Design the shaft of a 400 W servo motor. Positions are measured back from the motor's mounting face.

- Output end: 14 h6, plain, from -30 to the face's pilot.
- Front bearing: bore 15, from -1 to 8, inner ring 20.4 outside. It locates the rotor.
- Rotor core: bore 14 H7, from 12.2 to 47.2, with a 2.5 mm balance ring against each end; all are pressed on from the rear.
- Rear bearing: bore 10, from 56.8 to 64.8, inner ring 15.1 outside.
- Encoder hub: bore 8, from 65.3 to 68.8, drawn on by an M3 screw that reaches 6.5 in.
- 245 N sideways at -25, 74 N along the axis either way, 4.46 N m peak, 6000 rpm.
- The end face at 68.8 sets the encoder's reading distance.
- 60,000 a year.

The diameters follow the order of assembly. From a 19 mm collar they fall toward the rear: 14.03, 13, 10.01 and 8.015 mm. The front bearing comes on from the tip, over 14 onto 15.01. Each part slides freely until it meets the diameter it grips.

The collar stops the front bearing at 8 and the front ring at 9.7. An inward thrust relies on the bearing's grip alone, so that seat is held to 15.005 to 15.010.

The side load puts 245 × 28.5 / 57.3 = 122 N on the rear bearing. The weakest section is the relief groove at 9.7, 13.6 across, where that gives 25 MPa in bending. C45 takes this easily without hardening.

It is turned from bar, then ground on every seat between centres. Relief grooves give the wheel its run-out at the bearing and core shoulders. The end face is held to ±0.05, and its M3 thread is 8 deep. That hole is drilled and tapped after grinding, since its 90° mouth is no seat for a 60° centre; until then a centre 2.5 across, like the tip's, stands in its place.

CAD program (CadQuery, mm):

```python
"""Shaft."""

from math import radians, tan
import cadquery as cq

PILOT_H = 3
SHAFT_D, SHAFT_OUT = 14, 30
LIP_T = 2
FRAME_AT = 11.5
REAR_AT = 48.5
STOCK, LEAD_IN = 0.5, 0.3
FIT = 0.01
PRESS = 0.03
PITCH = {1.6: 0.35, 2: 0.4, 2.5: 0.45, 3: 0.5}
SPIGOT_L = 2.6
FRONT_BEARING, REAR_BEARING = (15, 32, 9, 20.4), (10, 26, 8, 15.1)  # 6002 and 6000
FRONT_BEARING_AT = LIP_T - PILOT_H
COLLAR_AT = FRONT_BEARING_AT + FRONT_BEARING[2]
REAR_SEAT_END = 17.5
WAVE_H = 1.2
REAR_BEARING_AT = REAR_AT + REAR_SEAT_END - WAVE_H - REAR_BEARING[2]
SHEET = 0.35
LAYERS = 88
STACK_L = SHEET * LAYERS  # the stator's stack of sheets; the rotor core is centred on its middle
STACK_AT = FRAME_AT + SPIGOT_L + 0.2
STACK_MID_AT = STACK_AT + STACK_L / 2
ROTOR_L = 35
ROTOR_AT = STACK_MID_AT - ROTOR_L / 2
BALANCE_T = 2.5
BALANCE_AT, BALANCE_END_AT = ROTOR_AT - BALANCE_T, ROTOR_AT + ROTOR_L + BALANCE_T
COLLAR_D, ROTOR_SEAT_D, NECK_D, HUB_SEAT_D, HUB_PRESS = 19, 14, 13, 8, 0.015
RELIEF_W, RELIEF_DEPTH = 1.1, 0.2
HUB_SEAT_AT, SHAFT_END_AT, SHAFT_THREAD = 65, 68.8, 8
STEP_AT, CENTRE_D, TIP_CHAMFER = -2, 2.5, 0.5


def lean(height, angle):
    return height * tan(radians(angle))


def drill_depth(d, thread):
    """A blind tapped hole is drilled two pitches deeper than its thread."""
    return thread + 2 * PITCH[d]


def revolved(points):
    """A solid of revolution about z from (r, z) corners."""
    return cq.Workplane("XZ").polyline(points).close().revolve(360, (0, 0, 0), (0, 1, 0))


def tapped_hole(d, thread, sink):
    """What a drill leaves from z = 0 down: tapped to d for the depth of its thread, with a countersunk mouth."""
    core = (d - PITCH[d]) / 2
    depth = drill_depth(d, thread)
    mouth = [(sink / 2 + 1, 1), (d / 2, (d - sink) / 2)]
    tapped = [(d / 2, -thread), (core, -thread)]
    return revolved([(0, 1), *mouth, *tapped, (core, -depth), (0, -depth - lean(core, 20))])


SHAFT_STEPS = [(SHAFT_D, -SHAFT_OUT), (FRONT_BEARING[0] + FIT, STEP_AT), (COLLAR_D, COLLAR_AT),
               (ROTOR_SEAT_D + PRESS, BALANCE_AT), (NECK_D, BALANCE_END_AT),
               (REAR_BEARING[0] + FIT, REAR_BEARING_AT), (HUB_SEAT_D + HUB_PRESS, HUB_SEAT_AT)]
SHAFT_RELIEFS = [(FRONT_BEARING[0], COLLAR_AT - RELIEF_W), (ROTOR_SEAT_D, BALANCE_AT), (REAR_BEARING[0], REAR_BEARING_AT)]


def shaft_profile():
    """(r, z) corners along the shaft: each step has a lead-in, and a low step is all lead-in."""
    radii = [0, *[d / 2 for d, _ in SHAFT_STEPS], 0]
    corners = []
    for before, after, z in zip(radii, radii[1:], [*[at for _, at in SHAFT_STEPS], SHAFT_END_AT]):
        low, high = sorted((before, after))
        edge = TIP_CHAMFER if z == -SHAFT_OUT else high - low if high - low < 0.7 else LEAD_IN
        step = [(low, z)] * (0 < low < high - edge - 0.01) + [(high - edge, z), (high, z + (edge if after > before else -edge))]
        corners += step if after > before else step[::-1]
    return corners


shaft = revolved([(0, -SHAFT_OUT + lean(CENTRE_D / 2, 60)), (CENTRE_D / 2, -SHAFT_OUT), *shaft_profile(), (0, SHAFT_END_AT)])
for d, at in SHAFT_RELIEFS:
    relief = (
        cq.Workplane("XY", origin=(0, 0, at))
        .circle(d / 2 + STOCK)
        .circle(d / 2 - RELIEF_DEPTH)
        .extrude(RELIEF_W)
    )
    shaft = shaft.cut(relief)

thread = tapped_hole(3, SHAFT_THREAD, 3.6)
result = shaft.cut(thread.translate((0, 0, SHAFT_END_AT)))
```
